Our 9.8 kg robotic mower meets low stumps nose first at 0.35 m/s. This part takes the knock and closes the front and sides between shell and skirt.

Origin: ground under the rear axle; x rearward, z up, mm.
- Shell's lower edge: z 131 at x -130, falling 0.04 per mm forward. Outline: nose x -413, corners (-364, ±151), sides about y ±172, end x -129 (-141 at z 100).
- The skirt's rim, 28.5 below that edge, must be covered. Its 2.9 mm screws come from below at (-400, ±44), (-300, ±165), (-170, ±166); seats at z 92, 96, 101.2.
- Chassis bosses for 3.9 mm screws face down at (-381.5, ±52, 120.1), (-290, ±132.5, 123.8), (-190, ±132.5, 127.8).
- A charging paddle, 18.5 wide and 14 high, enters at y 0, z 102, up to 20 off sideways. A fixed ledge stands behind at x -411, z 91, and the charging port's mouth behind that, from x -405 rearward, y ±38, z 90 to 114.

20,000 a year.

A hit brings 0.5 x 9.8 x 0.35² = 0.6 J, which calls for a tough material rather than a stiff one: polypropylene, moulded as one U with 3 mm walls.

The band is 31 mm high and so covers the skirt's rim by 2.5 mm. A flange turned inward along the top stiffens it under the shell. Six tabs reach in to the chassis bosses. The side screws lie almost 40 mm inside the wall, so each side tab has two ribs under it. Six bosses take the skirt's screws and are cored from above to avoid thick plastic.

The paddle needs 18.5 + 2 x 20 = 58.5 mm; the slot is 66 mm wide and 20 mm high. That leaves a strip only about 3 mm high below it, the weak spot. In a knock it gives about 1 mm and then rests on the ledge.

The band draws upright, and one side core forms the slot.

CAD program (FreeCAD, mm):

```python
"""Bumper band."""

import math

import FreeCAD as App
import Part
from FreeCAD import Vector

SIDES = (-1, 1)  # left, right
WALL = 3
THIN = 2.5
GAP = 0.3
CLEAR = 4.4
SMALL_BOSS = 6.2
SMALL_PILOT = 2.3
BROW = Vector(-364, 154, 186)
HAUNCH = Vector(101, 152, 228)
FLANK_LEAN = 14
NOSE_BELT = [(-413, 0), (-409, 37), (-400, 80), (-386, 121), (-364, 151)]
NOSE_HEM = [(-415, 0), (-411, 37), (-402, 80), (-389, 124), (-366, 157)]
CREASE_BELT_X, CREASE_HEM_X = -328, -320
BELT_X, BELT_Z, BELT_SLOPE = -130, 131, 0.04  # the seam between shell and band
BAND_H = 31
ARCH_TOP_X, ARCH_FOOT_X = -98, -141  # x at z 210 and at z 100 on the line that the band's rear end follows
SLOT_W, SLOT_Z = 66, (92, 112)
BAND_FLANGE = 10
BAND_MOUNTS = [(x, s * y) for x, y in ((-381.5, 52), (-290, 132.5), (-190, 132.5)) for s in SIDES]
SKIRT_SCREWS = [(x, s * y) for x, y in ((-400, 44), (-300, 165), (-170, 166)) for s in SIDES]
PORT_X = (-405, -340)


def outline(xs, ys, z, r=0):
    """A rectangle at height z, with round corners if r is given."""
    if not r:
        corners = [(xs[0], ys[0]), (xs[1], ys[0]), (xs[1], ys[1]), (xs[0], ys[1]), (xs[0], ys[0])]
        return Part.makePolygon([Vector(x, y, z) for x, y in corners])
    centres = [(xs[1] - r, ys[1] - r), (xs[0] + r, ys[1] - r), (xs[0] + r, ys[0] + r), (xs[1] - r, ys[0] + r)]
    arcs = [Part.makeCircle(r, Vector(x, y, z), Vector(0, 0, 1), 90 * i, 90 * i + 90) for i, (x, y) in enumerate(centres)]
    edges = []
    for arc, following in zip(arcs, arcs[1:] + arcs[:1]):
        edges += [arc, Part.makeLine(arc.Vertexes[-1].Point, following.Vertexes[0].Point)]
    return Part.Wire(edges)


def pad(xs, half, z0, z1, r=0, draft=1, grow=0, y=0):
    """A drafted rectangular slab: full size at z0, narrower toward z1."""
    wires = []
    for z, out in ((z0, grow), (z1, grow - abs(z1 - z0) * math.tan(math.radians(draft)))):
        wires.append(outline((xs[0] - out, xs[1] + out), (y - half - out, y + half + out), z, r + out if r else 0))
    return Part.makeLoft(wires, True, True)


def peg(at, d, z0, z1, draft=0.5):
    """A boss or a cored hole: d across at z0, narrower toward z1."""
    h = abs(z1 - z0)
    base, way = Vector(at[0], at[1], z0), Vector(0, 0, 1 if z1 > z0 else -1)
    if draft:
        return Part.makeCone(d / 2, d / 2 - h * math.tan(math.radians(draft)), h, base, way)
    return Part.makeCylinder(d / 2, h, base, way)


def bore(at, d, z0, z1):
    return peg(at, d, z0, z1, 0)


def pilot(at, d, mouth, end):
    """A drafted hole for a thread-forming screw."""
    return peg(at, d + 0.12, mouth, end, 0.55)


def block(xs, ys, zs):
    return Part.makeBox(abs(xs[1] - xs[0]), abs(ys[1] - ys[0]), abs(zs[1] - zs[0]), Vector(min(xs), min(ys), min(zs)))


# A plane is a pair: a point on it and its unit normal.
def facet(a, b, c, out):
    normal = (b - a).cross(c - a).normalize()
    return a, normal if normal.dot(out) > 0 else normal * -1


def shifted(plane, distance):
    """The plane moved along its normal."""
    o, n = plane
    return o + n * distance, n


def height(plane, x, y=0):
    o, n = plane
    return o.z - (n.x * (x - o.x) + n.y * (y - o.y)) / n.z


def width(plane, x, z):
    o, n = plane
    return o.y - (n.x * (x - o.x) + n.z * (z - o.z)) / n.y


def sloped(x, z, slope):
    return Vector(x, 0, z), Vector(-slope, 0, 1).normalize()


def moved_in(half, inset):
    """Half a nose outline moved inward."""
    line = [(half[1][0], -half[1][1]), *half, (2 * half[-1][0] - half[-2][0], 2 * half[-1][1] - half[-2][1])]
    line = [Vector(x, y, 0) for x, y in line]
    ways = [(b - a).normalize() + (c - b).normalize() for a, b, c in zip(line, line[1:], line[2:])]
    return [(x + inset * w.y / w.Length, y - inset * w.x / w.Length) for (x, y), w in zip(half, ways)]


def spline(points, leave, arrive):
    """A smooth cubic through the points at parameters 0, 1, 2..., with the full end tangents given."""
    n = len(points)
    poles = [points[0], points[0] + leave * (1 / 3), *points[1:-1], points[-1] - arrive * (1 / 3), points[-1]]
    for _ in range(40):  # settles the inner poles so that the curve meets the inner points
        for k in range(2, n):
            before = 1 / 4 if k == 2 else 1 / 6
            after = 1 / 4 if k == n - 1 else 1 / 6
            poles[k] = (points[k - 1] - poles[k - 1] * before - poles[k + 1] * after) * (1 / (1 - before - after))
    curve = Part.BSplineCurve()
    curve.buildFromPolesMultsKnots(poles, [4] + [1] * (n - 2) + [4], [float(i) for i in range(n)], False, 3)
    return curve.toShape()


def hoop(half, end, plane):
    """A closed line on a plane: a curved nose, two straight sides to end, and a straight back."""
    halves = []
    for s in SIDES:
        points = [Vector(x, s * y, height(plane, x)) for x, y in (*half, end)]
        leave = Vector(0, s * half[1][1], 0)
        arrive = (points[-2] - points[-3]) * 0.6 + (points[-1] - points[-2]).normalize() * 14
        nose = spline(points[:-1], leave, arrive)
        halves.append((nose, Part.makeLine(points[-2], points[-1]), points[-1]))
    left, right = halves
    return Part.Wire([right[0], right[1], Part.makeLine(right[2], left[2]), left[1], left[0]])


FLANK = facet(BROW, HAUNCH, BROW + Vector(0, math.sin(math.radians(FLANK_LEAN)), -math.cos(math.radians(FLANK_LEAN))), Vector(0, 1, 0))
BELT = sloped(BELT_X, BELT_Z, BELT_SLOPE)
HEM = sloped(BELT_X, BELT_Z - BAND_H, BELT_SLOPE)
FLARE_TOP = BROW + (HAUNCH - BROW) * ((ARCH_TOP_X - BROW.x) / (HAUNCH.x - BROW.x))
FLARE_FOOT = Vector(ARCH_FOOT_X, width(FLANK, ARCH_FOOT_X, height(HEM, ARCH_FOOT_X)), height(HEM, ARCH_FOOT_X))
UPRIGHT = (FLARE_FOOT, (FLARE_TOP - FLARE_FOOT).cross(Vector(0, -1, 0)).normalize())  # the band ends here


def flank_hoop(nose, crease_x, plane, inset, end_x):
    """The body's outline on a plane, its sides lying in the flanks."""
    crease, end = [(x, width(shifted(FLANK, -inset), x, height(plane, x))) for x in (crease_x, end_x)]
    return hoop([*moved_in([*nose, crease], inset * 1.03)[:-1], crease], end, plane)


def band_body(inset=0, sink=0):
    """The band's outer body, or with inset the room inside it."""
    hem = flank_hoop(NOSE_HEM, CREASE_HEM_X, shifted(HEM, -1 if inset else 0), inset, -100)
    belt = flank_hoop(NOSE_BELT, CREASE_BELT_X, shifted(BELT, -sink), inset, -100)
    return Part.makeLoft([hem, belt], True, True)


def band_seat(x):
    """Where a tab of the band lies under the chassis."""
    return round(height(BELT, x) - 0.8, 1)


def skirt_seat(x):
    """Where a boss of the band stands on the skirt."""
    return round(height(HEM, x) + THIN + 0.3, 1)


# looks from the dock into the slot: x along Y, y along Z, z along X
NOSE_ON = App.Placement(Vector(0, 0, sum(SLOT_Z) / 2), App.Rotation(Vector(0, 1, 0), Vector(0, 0, 1), Vector(1, 0, 0), "ZXY"))


def charging_slot(to=-403):
    slot = pad((-SLOT_W / 2, SLOT_W / 2), (SLOT_Z[1] - SLOT_Z[0]) / 2, -418, to, r=3, draft=2, grow=0.3)
    return slot.transformed(NOSE_ON.toMatrix())


band = band_body().cut(band_body(WALL, WALL))
band = band.cut(Part.makeLoft([flank_hoop(NOSE_BELT, CREASE_BELT_X, shifted(BELT, dz), BAND_FLANGE - dz * 0.2, -100) for dz in (-WALL - 1, 1)], True, True))
rear = Part.makeBox(1000, 1000, 1000, Vector(-500, -500, 0))
rear.Placement = App.Placement(shifted(UPRIGHT, -GAP)[0], App.Rotation(Vector(0, 0, 1), UPRIGHT[1]))
band = band.cut(rear)
band = band.cut(block((-146, -100), (-170, 170), (110, 140)))  # the flange stops short of the wheel
for x, y in BAND_MOUNTS:  # tabs to the chassis
    z, s = band_seat(x), 1 if y > 0 else -1
    xs, ys = ((x - 19, x + 6), (y - 8, y + 8)) if abs(y) < 100 else ((x - 12, x + 12), (y - s * 6, s * 166))
    band = band.fuse(block(xs, ys, (z - WALL, z))).removeSplitter()
    if abs(y) > 100:
        ribs = [pad((x + dx - 1, x + dx + 1), 20.5, z - 1, z - 11, draft=1, y=s * 148) for dx in (-9, 9)]
        band = band.multiFuse(ribs).removeSplitter()
    band = band.cut(bore((x, y), CLEAR, z - 4, z + 1))
for at in SKIRT_SCREWS:
    seat = skirt_seat(at[0])
    band = band.fuse(peg(at, SMALL_BOSS + 0.5, height(BELT, at[0]) - 1, seat)).removeSplitter()
    band = band.cut(pilot(at, SMALL_PILOT, seat, seat + 8.5))
    band = band.cut(peg(at, 3.4, height(BELT, at[0]) + 1, seat + 10.5, 0.6))
band = band.cut(charging_slot())
band = band.cut(block((PORT_X[0] - 0.6, -390), (-38, 38), (100, 130)))

result = band.removeSplitter()
Part.show(result)
```
